When a breaker trips, its handle is set free and something has to turn it down to off. That is this spring's job.

Look along the handle's pin, with the pin as zero and the handle off. A fixed boss of 5.2 diameter surrounds the pin. Between the case floor and the handle's drum there is 3.3 of length. A fixed peg, 1.6 in diameter and 1.5 high, stands on the floor at (-5.5, -4.28). The handle has a peg of the same size on its drum face at (-4.28, -3.3). Switching on turns that peg 80 degrees counterclockwise.

We want at least 2.5 N mm at off, and no more than 12 N mm at on, since the user's finger works against it. It's dry and up to about 40 °C outside the case. Plan for 2,000,000 a year.

A torsion spring round the boss fits the 3.3 mm of length, where a tension spring would need room beside the drum. I wind it from 0.45 mm spring steel wire: 4.75 turns at a mean diameter of 6.5, about 2.8 long as fitted.

Its rate is 206,000 x 0.45⁴ / (64 x 6.5 x 4.75) = 4.3 N mm per radian. Fitted 40 degrees from its free shape it gives 3.0 N mm at off, and after 80 degrees more 9 N mm at on. The wire then sees about 1,000 MPa, under half the strength of spring wire this thin.

Switching on winds the coil tighter. Its inside shrinks from 6.05 to about 5.8, still clear of the 5.2 boss. The pitch of 0.5 leaves the turns just apart. The legs are straight, 6.5 and 4.4 long, and each runs past its peg, so no hooks have to be bent.

The model, in CadQuery:

```python
"""Handle spring, as fitted with the handle off. Free, its upper leg stands 40 degrees further clockwise, seen from the drum.

Z runs along the pin from the case floor to the drum; its zero is the middle of the lower leg's wire, 0.55 above the floor.
Seen from the drum, turn the model 90 degrees clockwise about the pin to bring its legs to the pegs as the brief places them.
"""

import cadquery as cq

TORSION_WIRE, TORSION_R, TORSION_TURNS, TORSION_PITCH, TORSION_LEGS = 0.45, 3.25, 4.75, 0.5, (6.5, 4.4)

d = TORSION_WIRE
radius = TORSION_R
turns = TORSION_TURNS
pitch = TORSION_PITCH
legs = TORSION_LEGS
left = False

helix = cq.Wire.makeHelix(pitch, pitch * turns, radius, lefthand=left)
coil = cq.Workplane("XZ").center(radius, 0).circle(d / 2).sweep(helix, isFrenet=True)

# The lower leg runs along -Y, the upper one along +X
coil = coil.faces("<Z").wires().toPending().extrude(legs[0])
coil = (
    coil.faces(">Z")
    .wires()
    .toPending()
    .copyWorkplane(cq.Workplane("YZ"))
    .extrude(legs[1])
)

result = coil
```
